The trunk of a life-size show figure has a cross beam, and a shoulder drive is bolted to each end of it. This part joins one beam end to its drive.

- Beam: 30 mm square steel tube with a 2 mm wall. It meets the part squarely, centred on the datum point, and can be cut to suit the part's thickness.
- Drive: a flat 8 mm plate, 112 mm wide fore and aft, with two 6.6 mm clearance holes 32 mm either side of the datum on a horizontal line. Its lower edge is 17 mm below them. M6 screws enter from the plate's side. The drive must come off again.
- Load: up to 30 N m about the beam's axis, either way, and 5 N m that tips the drive outward.
- Indoors, dry.
- Four a year.

The beam end is too small to take screws 64 mm apart, so a flat pad has to spread out from it. I cut it from 6 mm S235 plate, which welds to the tube, and tap two M6 holes. Nuts would need holding behind the plate.

The 30 N m shears each screw with 30/0.064 = 470 N. The tipping load pries about the drive plate's lower edge, 17 mm below the screws, so 5 N m pulls each with 5/(2 x 0.017) = 147 N. Both are small for M6, and 6 mm of thread is one full diameter.

The pad is 40 mm tall and 86 mm long, which leaves 11 mm beyond each hole's centre. Between the tube's side and the thread there are 14 mm for the weld. The corners have a 5 mm radius.

The part in CadQuery (millimetres):

```python
"""Beam pad, drawn lying flat: x runs up, y fore and aft, and z from the beam to the drive."""

import cadquery as cq

PAD_T = 6
PAD_SCREW = 32

result = (
    cq.Workplane("XY")
    .box(40, 86, PAD_T, centered=(True, True, False))
    .edges("|Z")
    .fillet(5)
    .faces(">Z")
    .workplane(origin=(0, 0, PAD_T))
    .pushPoints([(0, PAD_SCREW), (0, -PAD_SCREW)])
    .hole(6)
)
```
